Each of the two disc drives in a window cleaning robot has a greased gear tray that needs a lid, 100,000 a year. In mm from the output shaft's axis, heights from the glass, the tray's rim lies at z = 42 round a room of R19.1 about the shaft and R17.2 about (15.8, 16.4), reaching x = 62, with pilots for 2.2 screws at (−18.8, ±14.7), (12, −20.7) and (42.4, 32.8), and a motor wall standing up to z = 56 at y = −5.6 to −3.3, x = 38 to 64.5. The lid holds the shaft's upper bearing, 6 x 13 x 5 at z = 53.7, against 130 N sideways when the disc stalls; steadies two 3 mm gear pins ending at z = 56.2, at (15.8, 16.4) and (34.8, 10.6), over gears that reach z = 51.5 and 49.5; and stops a 3 x 7 x 3 worm bearing, on an axis along y at x = 51.1, z = 46, from leaving its seat at y = 19.4 toward the motor under 15 N.

The bearing and pins must line up with those in the tray, so I want a stiff moulding with machined seats: glass-filled nylon, about 2 mm thick. The bearing's seat is moulded 0.4 mm small and bored to 12.95 mm for a light press. At stall it sees 130 / (13 x 4.4) = 2.3 MPa.

The pins locate the lid. Their two bosses are reamed to 3.02 mm, so the lid slides down over them, and they end 0.2 mm above the gears. Bearing and pin bosses are closed on top, which keeps the grease in.

A fork 1.7 mm thick hangs from the roof and straddles the motor's shaft, 0.15 to 0.2 mm before the worm's bearing, since its faces are drafted. It overlaps only the edge of the outer ring, so it stops the bearing without touching what turns. This saves a retaining plate and its screws. The side is open where the motor's wall stands, and four short ears take the screws.

CAD program (CadQuery, mm):

```python
"""Gear lid."""

import math
import cadquery as cq

WALL = 2
INNER_R = 0.6
DRAFT, RIB_DRAFT = 1, 0.6
BOSS = 6.5
SMALL_CLEAR = 2.5
SMALL_BOSS = 5.4
FINE_MODULE = 0.6
COARSE_MODULE = 0.8
SHIFT = 0.3
OUTPUT_SHIFT = 0.2
WORM_WHEEL_TEETH, PINION_TEETH, MIDDLE_TEETH, OUTPUT_TEETH = 30, 12, 54, 44
WORM_MODULE = 0.8
WORM_STARTS = 2
WORM_D = 9.8
WORM_Z = 46
MIDDLE_BEARING, WORM_WHEEL_BEARING = 46, -17  # direction from each axis to the next
WORM_WHEEL_W = 7
GEAR_TOP = 51.5
END_PLAY = 0.2  # at each end of a gear, and of the output shaft between its bearings
PIN_LENGTH = 23.8
PIN_Z = 32.4
PIN_CORE = 2.6
PIN_GUIDE = 3.02
BEARING_PRESS, SEAT_STOCK = 0.05, 0.4  # on the diameter of a bored seat
UPPER_BEARING = (6, 13, 5)
UPPER_BEARING_Z = 53.7
WORM_BEARING = (3, 7, 3)
WORM_BEARING_Y = 19.4
FORK_W = 9
FORK_T = 1.7
SPLIT_Z = 42
LID_Z = 56
LID_EAR = 2.5
MOTOR_Y = -5.6
MOTOR_WALL_X, MOTOR_WALL = (38, 64.5), 2.3  # the tray's motor wall: its ends in x, and its thickness


def tan(degrees):
    return math.tan(math.radians(degrees))


def polar(radius, degrees, centre=(0, 0)):
    return centre[0] + radius * math.cos(math.radians(degrees)), centre[1] + radius * math.sin(math.radians(degrees))


LEAD_ANGLE = math.degrees(math.asin(WORM_STARTS * WORM_MODULE / (WORM_D - 2 * WORM_MODULE)))
WORM_PITCH = math.pi * WORM_MODULE / math.cos(math.radians(LEAD_ANGLE))
WORM_WHEEL_R = WORM_WHEEL_TEETH * WORM_PITCH / (2 * math.pi)
WORM_WHEEL_Z = (WORM_Z - WORM_WHEEL_W / 2, WORM_Z + WORM_WHEEL_W / 2)
MIDDLE_AT = polar(COARSE_MODULE * ((PINION_TEETH + OUTPUT_TEETH) / 2 + SHIFT + OUTPUT_SHIFT), MIDDLE_BEARING)
WORM_WHEEL_AT = polar(FINE_MODULE * (PINION_TEETH + MIDDLE_TEETH) / 2, WORM_WHEEL_BEARING, MIDDLE_AT)
WORM_X = WORM_WHEEL_AT[0] + WORM_WHEEL_R + WORM_D / 2 - WORM_MODULE
CASE_ROUNDS = [(0, 0, 19.1), (24, -7.8, -4.5), (61, -2.2, 1.1), (55.6, 23.4, 1.5), (*MIDDLE_AT, 17.2)]  # the gear room
LID_SCREWS = [(polar(23.9, a), a) for a in (142, 218, 300)] + [((42.4, 32.8), 77)]  # place, and the way each ear points
SPLIT = cq.Plane((0, 0, SPLIT_Z), (1, 0, 0), (0, 0, 1))


def belt(plane, rounds, grow=0):
    """The outline that runs anticlockwise about rounds (x, y, r); a negative r is a hollow corner."""
    rounds = [(x, y, r + grow) for x, y, r in rounds]
    pairs = list(zip(rounds, rounds[1:] + rounds[:1]))
    normals = [math.degrees(math.atan2(b[1] - a[1], b[0] - a[0]) - math.acos((a[2] - b[2]) / math.dist(a[:2], b[:2]))) for a, b in pairs]
    outline = cq.Workplane(plane).moveTo(*polar(rounds[0][2], normals[-1], rounds[0]))
    for k, (a, b) in enumerate(pairs):
        sweep_angle = (normals[k] - normals[k - 1]) % 360 - 360 * (a[2] < 0)
        outline = outline.threePointArc(polar(a[2], normals[k - 1] + 0.5 * sweep_angle, a), polar(a[2], normals[k], a))
        outline = outline.lineTo(*polar(b[2], normals[k], b))
    return outline.close()


def post(at, d, z0, z1, draft=RIB_DRAFT):
    """A round of diameter d at z0 that narrows by the draft toward z1."""
    base, way, high = cq.Vector(*at, z0), cq.Vector(0, 0, z1 - z0), abs(z1 - z0)
    if draft:
        solid = cq.Solid.makeCone(d / 2, d / 2 - high * tan(draft), high, base, way)
    else:
        solid = cq.Solid.makeCylinder(d / 2, high, base, way)
    return cq.Workplane(obj=solid)


def bore(at, d, z0, z1, lead_in=0, draft=0):
    """A hole from its mouth at z0 to z1."""
    hole = post(at, d, z0, z1, draft)
    if lead_in:
        hole = hole.union(post(at, d + 2 * lead_in, z0, z0 + math.copysign(lead_in + (0.1 if draft else 0), z1 - z0), 45))
    return hole


def gear_room(grow=0):
    return belt(SPLIT, CASE_ROUNDS, grow)


def ear(at, way, width):
    return belt(SPLIT, [(*at, width / 2), (*polar(-4, way, at), width / 2)])


def worm_axis(y):
    """On the worm's axis, with z along it."""
    return cq.Plane((WORM_X, y, WORM_Z), (1, 0, 0), (0, 1, 0))


def pin_hole(at, d, mouth, end, core_end, bored):
    """Cored deeper than it is reamed; the pin ends 0.3 short of the step between."""
    core = bore(at, PIN_CORE, mouth, core_end, 0.45)
    return core.union(bore(at, d, mouth, end)) if bored else core


def motor_wall_opening():
    return (
        cq.Workplane(SPLIT)
        .moveTo(MOTOR_WALL_X[0] + 19.7, MOTOR_Y + MOTOR_WALL - 4.7)
        .rect(40, 10)
        .extrude(LID_Z - SPLIT_Z, taper=RIB_DRAFT)
    )


PIN_TOP, UPPER_SEAT_TOP = PIN_Z + PIN_LENGTH + 0.3, UPPER_BEARING_Z + UPPER_BEARING[2]
bored = True

ceiling, seat, seat_top = LID_Z - WALL, UPPER_BEARING[1] - BEARING_PRESS, UPPER_SEAT_TOP
room = gear_room(0.1).extrude(ceiling - SPLIT_Z, taper=RIB_DRAFT).faces(">Z").edges().fillet(INNER_R)
lid = gear_room(WALL - 0.05).extrude(LID_Z - SPLIT_Z, taper=RIB_DRAFT).faces(">Z").edges().fillet(1.5)
for at, way in LID_SCREWS:
    lid = lid.union(ear(at, way, SMALL_BOSS).extrude(LID_EAR, taper=RIB_DRAFT))
lid = lid.cut(room)

lid = lid.union(post((0, 0), UPPER_BEARING[1] + 2 * WALL, LID_Z, seat_top + 2.3, DRAFT))
lid = lid.cut(bore((0, 0), seat - SEAT_STOCK, ceiling, seat_top, 0.5, RIB_DRAFT))
lid = lid.cut(bore((0, 0), UPPER_BEARING[1] - 1.8, seat_top, seat_top + 0.6))
if bored:
    lid = lid.cut(bore((0, 0), seat, ceiling, seat_top))

for at, low in ((MIDDLE_AT, GEAR_TOP + END_PLAY), (WORM_WHEEL_AT, WORM_WHEEL_Z[1] + END_PLAY)):
    lid = lid.union(post(at, BOSS, ceiling, low)).union(post(at, BOSS, LID_Z, PIN_TOP + 2.4))
    lid = lid.cut(pin_hole(at, PIN_GUIDE, low, PIN_TOP, PIN_TOP + 0.9, bored))

# a fork straddles the motor's shaft, and keeps the worm's bearing in its seat
fork = (
    cq.Workplane(cq.Plane((WORM_X, WORM_BEARING_Y - 0.1 - FORK_T / 2, ceiling), (1, 0, 0), (0, 0, -1)))
    .rect(FORK_W, FORK_T)
    .extrude(ceiling - (WORM_Z - 3), taper=RIB_DRAFT)
)
shaft_gap = belt(
    worm_axis(WORM_BEARING_Y - 2 * FORK_T),
    [(0, 0, WORM_BEARING[1] / 2 - 0.7), (0, 6, WORM_BEARING[1] / 2 - 0.6)],
).extrude(2 * FORK_T)
lid = lid.union(fork.cut(shaft_gap))

lid = lid.cut(motor_wall_opening())
for at, _ in LID_SCREWS:
    lid = lid.cut(bore(at, SMALL_CLEAR, SPLIT_Z + LID_EAR, SPLIT_Z))

result = lid
```
